- Purpose: a junction on the paint line of a sprayer, between pump hose and manifold, that also carries the pressure gauge.
- Datum: the centre of its front face, X = 0, with the rear negative.
- Front: a nipple on the X axis links it to the manifold, whose wall stands at X +11.
- Side (−Y): a gauge with a 58 mm case, which sits beside the manifold and must clear it.
- Underside (−Z): the elbow of the pump hose.
- All three have tapered R 1/4 studs, 11 mm long, that pull tight about 8.5 mm deep in parallel Rp 1/4 threads.
- Pressure: 207 bar; no yielding at 310 bar.
- Paint passes at 1.5 L/min, and the block is flushed with water or solvent.
- 8,000 are needed a year.

Three threaded ports at right angles suit a block sawn from square extrusion, then drilled and tapped. Aluminium 6061-T6 is strong enough and light. Halogenated solvents such as methylene chloride can react violently with it under pressure and burst the block, so the sprayer's manual must forbid them, both in the paint and for flushing. The block is 25 × 25 × 50 mm.

The gauge decides the length. Its case has a radius of 29 mm and the manifold stands 11 mm in front, so the port must lie more than 18 mm back. At X −23 the case clears by 5 mm. The elbow's port follows at X −39, which keeps the two 13.2 mm threads 2.8 mm apart along the block.

One 6 mm bore from the front face joins all three ports, so there is no cross-drilling to plug. Threads are 11.5 mm deep, with the tapping drill running on below, so a stud pulls tight before it bottoms.

The thinnest outer wall is 4.4 mm, behind the elbow's port. At 310 bar it sees about √3 × 31 × 11² / (11² − 6.6²) = 84 MPa, a third of the alloy's yield.

CAD program (CadQuery, mm):

```python
"""Gauge block."""

import cadquery as cq

PIPE = (13.2, 1.337)
BLOCK = 25
BLOCK_L = 50
GAUGE_X = -23
BLOCK_ELBOW_X = -39


def turned(outside, face):
    points = [(0, outside[0][1]), *[(d / 2, z) for d, z in outside], (0, outside[-1][1])]
    piece = cq.Workplane("XZ").polyline(points).close().revolve(360, (0, 0, 0), (0, 1, 0))
    return cq.Workplane(obj=piece.val().moved(face.location))


def drilled(d, depth, face):
    """A blind hole with the drill's point, under the origin of a face."""
    return turned([(0.01, -depth - 0.3 * d), (d, -depth), (d, 0.01)], face)


def tapped(d, pitch, depth, face):
    core, bottom = round(d - pitch, 1), -depth - 2 * pitch
    return turned([(0.01, bottom - 0.3 * core), (core, bottom), (core, -depth), (d, -depth), (d, 0.01)], face)


w = BLOCK / 2
end = cq.Plane.named("YZ")
gauge = cq.Plane((GAUGE_X, -w, 0), (1, 0, 0), (0, -1, 0))
elbow = cq.Plane((BLOCK_ELBOW_X, 0, -w), (1, 0, 0), (0, 0, -1))

result = (
    cq.Workplane("XY")
    .box(BLOCK_L, BLOCK, BLOCK)
    .translate((-BLOCK_L / 2, 0, 0))
    .cut(tapped(*PIPE, 11.5, end))
    .cut(drilled(6, -BLOCK_ELBOW_X, end))
    .cut(tapped(*PIPE, 11.5, gauge))
    .cut(tapped(*PIPE, 11.5, elbow))
)
```
